Back half of a child's hand-held radio controller, 110 x 87 mm in plan. Datum: the centre of the back face; x right, y towards the top edge, z to the front.

- Front half: meets it at z = 15, with screw posts at (±44, 30) and (±43, −18).
- Circuit board: underside at z = 10.8, 1.2 mm thick, lower edge at y = 4.8. Holes for 2.2 mm screws at (±41.5, 8.3) and (±9, 34.8); 2 mm locating holes at (−15.5, 35.3) and (33, 7.6).
- Three AAA cells, 10.3 x 44.3 mm, along x, centred on y = −13 and z = 7.5. Contacts take 6.5 mm of length, and have 1 x 3 mm tangs.
- Battery door: 55 mm wide, y = −34.4 to 5, with two hooked tabs at x = ±14 and a 1.7 mm screw at (0, 8), in a tongue 6.4 mm wide that ends at y = 11.2.
- Buzzer at (0, 31.5).
- Two keys, 13 x 6.5 mm, in the top edge at x = ±36, centred on z = 16.

Expect drops. 100,000 a year.

One ABS moulding does the work of case, battery holder and board mount; at this volume that saves assembling separate frames. The skin is 2 mm thick for drops, with rounded edges for the hand.

The battery bay is 50.8 mm long: 44.3 mm of cell and 6.5 mm of contacts. Its roof is at z = 13, just above the cells, with slots at the ends that grip the contacts' tangs. The cells lie at a pitch of 10.6 mm, which keeps the bay's wall below the board's lower edge.

Four posts carry the board at z = 10.8. Two tapered pegs locate it, so the screws only clamp. Four wider posts take the case screws from behind, with their heads sunk deep in the back.

A lip 1.5 mm high along the seam keeps the halves in line. The openings for the shoulder keys are split at the seam, so neither half needs a slide. In this half they go on widening through the lip, from 13.8 mm at the seam to 14 mm at the lip's top: if they narrowed there, as they do in the front half, the lip's ends would lean 0.07 mm over each side and catch on the tool. Seven small holes let the buzzer's sound out, and a notch beside the door admits a fingernail.

The model, in CadQuery:

```python
"""Transmitter back."""

import math
import cadquery as cq

DRAFT, SHUT_OFF = math.tan(math.radians(1)), math.tan(math.radians(3.2))  # the lean of walls, and of faces where steel meets steel
TX_PLAN = [(44, 0, 300), (41, 52, 19), (-4, 55.6, 140), (-42.6, 52.5, 27), (-43.8, 0, 500)]
TX_SEAM, TX_WALL, TX_BACK_R, TX_LIP = 15, 2, 6, 1.5
SHOULDER_AT = (36, 41, 16)
SHOULDER_TURN = 11
SHOULDER_KEY = (13, 6.5, 2.2)
TX_BOARD_Z, TX_BOARD_T, TX_SCREW_D, DOOR_SCREW_D = 10.8, 1.2, 2.2, 1.7
BOARD_POSTS, CASE_POSTS = [(-41.5, 8.3), (41.5, 8.3), (-9, 34.8), (9, 34.8)], [(-44, 30), (44, 30), (-43, -18), (43, -18)]
BOARD_PILOTS, PILOT_D = [(-15.5, 35.3), (33, 7.6)], 2
BAY_Y = -13
BAY_LONG = 50.8
CELL_PITCH = 10.6
BAY_ROOF = 13
BAY_WALL = 1.3
TANG = (1, 3)
DOOR_W = 55
DOOR_YS = (-34.4, 5)
DOOR_SCREW_Y = 8
DOOR_SEAT = 2.8
TAB_X = 14
TAB_W = 6
NAIL_X = 12
NAIL_W = 8
BUZZER_AT = (0, 31.5)
CASE_SEAT = TX_SEAM - 1.6


def corners_of(half):
    """The whole plan from one half, mirrored in the corners' second coordinate."""
    return [(x, -y, *rest) for x, y, *rest in half] + [c for c in half[::-1] if c[1]]


def outline(corners, inset=0.0, z=0.0):
    """A closed wire of lines and arcs through corners (x, y, radius), drawn in by inset."""
    spots = [cq.Vector(c[0], c[1], z) for c in corners]
    hand = math.copysign(1, sum(a.cross(b).z for a, b in zip(spots, spots[1:] + spots[:1])))
    turns = []
    for k, (spot, (_, _, r)) in enumerate(zip(spots, corners)):
        u, v = (spot - spots[k - 1]).normalized(), (spots[(k + 1) % len(spots)] - spot).normalized()
        bend = u.cross(v).z * hand
        if abs(bend) < 1e-6:
            continue
        spot = spot + cq.Vector(-u.y - v.y, u.x + v.x, 0) * (hand * inset / (1 + u.dot(v)))
        r = max(r - math.copysign(1, bend) * inset, 0.1) if r else 0
        half = math.acos(u.dot(v)) / 2
        reach = r * math.tan(half)
        turns.append((spot - u * reach, spot + (v - u).normalized() * (r * (1 / math.cos(half) - 1)), spot + v * reach, r))
    edges = []
    for (a, mid, b, r), after in zip(turns, turns[1:] + turns[:1]):
        if r:
            edges.append(cq.Edge.makeThreePointArc(a, mid, b))
        edges.append(cq.Edge.makeLine(b, after[0]))
    return cq.Wire.assembleEdges(edges)


def stack(corners, *levels):
    """A drafted body on that outline, through levels (z, inset)."""
    return cq.Workplane(obj=cq.Solid.makeLoft([outline(corners, inset, z) for z, inset in levels], True))


def oblong(w, h, r, x=0, y=0):
    return [(x + i * w / 2, y + j * h / 2, r) for i, j in ((-1, -1), (1, -1), (1, 1), (-1, 1))]


def turned(profile):
    """A body of revolution about z from (radius, z) points."""
    return cq.Workplane("XZ").polyline(profile).close().revolve(360, (0, 0, 0), (0, 1, 0))


def peg(d, z0, z1, x=0, y=0):
    """A round boss or core pin, d across at z0 and drafted towards z1."""
    return turned([(0, z0), (d / 2, z0), (d / 2 - abs(z1 - z0) * DRAFT * 0.6, z1), (0, z1)]).translate((x, y, 0))


def across(half):
    """The transmitter's whole plan from its right half."""
    return [(x, y, r) for y, x, r in corners_of(half)]


def pillow(sink):
    """The back half of the transmitter as a solid, sink under its skin."""
    half = stack(across(TX_PLAN), (TX_SEAM, sink), (sink, sink + (TX_SEAM - sink) * DRAFT * 1.5))
    return half.faces("<Z").edges().fillet(TX_BACK_R - sink)


def shoulder_place(side):
    """A shoulder key's frame, on the skin: z outward, y up."""
    (x, y, z), a = SHOULDER_AT, side * math.radians(SHOULDER_TURN)
    return cq.Location(cq.Plane((side * x, y, z), (-math.cos(a), math.sin(a), 0), (math.sin(a), math.cos(a), 0)))


def shoulder_windows():
    """Open to the seam, and wider still through the lip, so that the tool draws out of both."""
    (w, h, r), seam = SHOULDER_KEY, TX_SEAM - SHOULDER_AT[2]
    w, h = w / 2 + 0.2, h / 2 + 0.2
    plan = [(w, -h, r - 0.2), (w + (h - seam) * SHUT_OFF * 0.8, seam, 0), (w + 0.5, h, 0)]  # 14 mm wide at the lip's top
    window = stack(plan + [(-x, y, r) for x, y, r in plan[::-1]], (-2.9, 0), (1.4, 0)).val()
    return [window.moved(shoulder_place(side)) for side in (-1, 1)]


CELL_YS = [BAY_Y + k * CELL_PITCH for k in (-1, 0, 1)]
CONTACTS = {"Minus contact": (-1, 0, "-"), "Right bridge": (1, 0, "+-"), "Left bridge": (-1, 1, "+-"), "Plus contact": (1, 2, "+")}


def contact_place(name):
    end, first, poles = CONTACTS[name]
    return end * BAY_LONG / 2, CELL_YS[first] + (len(poles) - 1) * CELL_PITCH / 2


def door_plan():
    y0, y1 = DOOR_YS
    return across([(DOOR_SCREW_Y + 3.2, 0, 0), (DOOR_SCREW_Y + 3.2, 3.2, 3), (y1, 3.2, 0.5), (y1, DOOR_W / 2, 2), (y0, DOOR_W / 2, 2), (y0, 0, 0)])


def nail_notch(z0, z1, y0, y1, grow=0.0):
    """Across the door's edge, from y0 to y1 of it: the hollow for a fingernail and, grown, the wall behind it."""
    return stack(oblong(NAIL_W, y1 - y0, 0.5, NAIL_X, DOOR_YS[1] + (y0 + y1) / 2), (z0, -grow - 0.03), (z1, -grow))


def tab_windows():
    return [stack(oblong(TAB_W + 0.6, 5.8, 0, x, DOOR_YS[0] + 0.6), (TX_WALL, 0), (TX_WALL + 2, -0.1)) for x in (-TAB_X, TAB_X)]


def sound_holes():
    x, y = BUZZER_AT
    ring = [math.radians(a) for a in range(30, 360, 60)]
    return [peg(3, 0, TX_WALL, x, y)] + [peg(2.8, 0, TX_WALL, x + 4.4 * math.cos(a), y + 4.4 * math.sin(a)) for a in ring]


bay, plan = oblong(BAY_LONG, 3 * CELL_PITCH + 0.2, 0.4, 0, BAY_Y), across(TX_PLAN)

back = (
    pillow(0)
    .union(stack(plan, (TX_SEAM, TX_WALL / 2 + 0.03), (TX_SEAM + TX_LIP, TX_WALL / 2 + 0.06)))
    .cut(pillow(TX_WALL))
    .cut(stack(plan, (TX_SEAM, TX_WALL), (TX_SEAM + TX_LIP, TX_WALL)))
    .union(stack(door_plan(), (TX_WALL, -1.6), (TX_WALL + 1.4, -1.5)))
    .union(stack(bay, (TX_WALL, -BAY_WALL - 0.15), (BAY_ROOF + BAY_WALL, -BAY_WALL)))
    .union(nail_notch(TX_WALL, TX_WALL + 1.4, -1, 3, 1.4))
    .union(peg(8.8, TX_WALL, DOOR_SEAT + 1.4, 0, DOOR_SCREW_Y))
    .union(peg(4.2, DOOR_SEAT, TX_BOARD_Z, 0, DOOR_SCREW_Y))
)

within = pillow(TX_WALL / 2)
for x, y in BOARD_POSTS:
    back = back.union(peg(5, TX_WALL, TX_BOARD_Z, x, y).intersect(within))
for x, y in CASE_POSTS:
    back = back.union(peg(7.6, 0, TX_SEAM, x, y).intersect(within))

back = (
    back.cut(stack(door_plan(), (0, -0.25), (TX_WALL, -0.2)))
    .cut(stack(bay, (TX_WALL, -0.15), (BAY_ROOF, 0)))
    .cut(peg(6.2, TX_WALL, DOOR_SEAT, 0, DOOR_SCREW_Y))
    .cut(peg(0.8 * DOOR_SCREW_D, DOOR_SEAT, TX_BOARD_Z - 1.5, 0, DOOR_SCREW_Y))
    .cut(nail_notch(0, TX_WALL, -1, 3))
)
for window in shoulder_windows():
    back = back.cut(window)

r, top = PILOT_D / 2 - 0.04, TX_BOARD_Z + TX_BOARD_T
pilot = turned([(0, TX_WALL), (r + 0.5, TX_WALL), (r + 0.4, TX_BOARD_Z), (r, TX_BOARD_Z), (r - 0.01, top), (r - 0.35, top + 0.6), (0, top + 0.6)])
for x, y in BOARD_PILOTS:
    back = back.union(pilot.translate((x, y, 0)))
for k in (-1, 1):
    back = back.union(stack(oblong(36, 1.2, 0, 0, BAY_Y + k * CELL_PITCH / 2), (BAY_ROOF - 2.2, 0.1), (BAY_ROOF, 0)))

for hole in tab_windows() + sound_holes():
    back = back.cut(hole)
for name in CONTACTS:
    x, y = contact_place(name)
    back = back.cut(stack(oblong(*TANG, 0, x - math.copysign(TANG[0] / 2 + 0.1, x), y), (BAY_ROOF, 0), (BAY_ROOF + BAY_WALL, 0)))
for x, y in BOARD_POSTS:
    back = back.cut(peg(0.8 * TX_SCREW_D, TX_BOARD_Z, TX_WALL + 0.5, x, y))
for x, y in CASE_POSTS:
    back = back.cut(peg(5, 0, CASE_SEAT, x, y)).cut(peg(TX_SCREW_D + 0.3, CASE_SEAT, TX_SEAM, x, y))

result = back
```
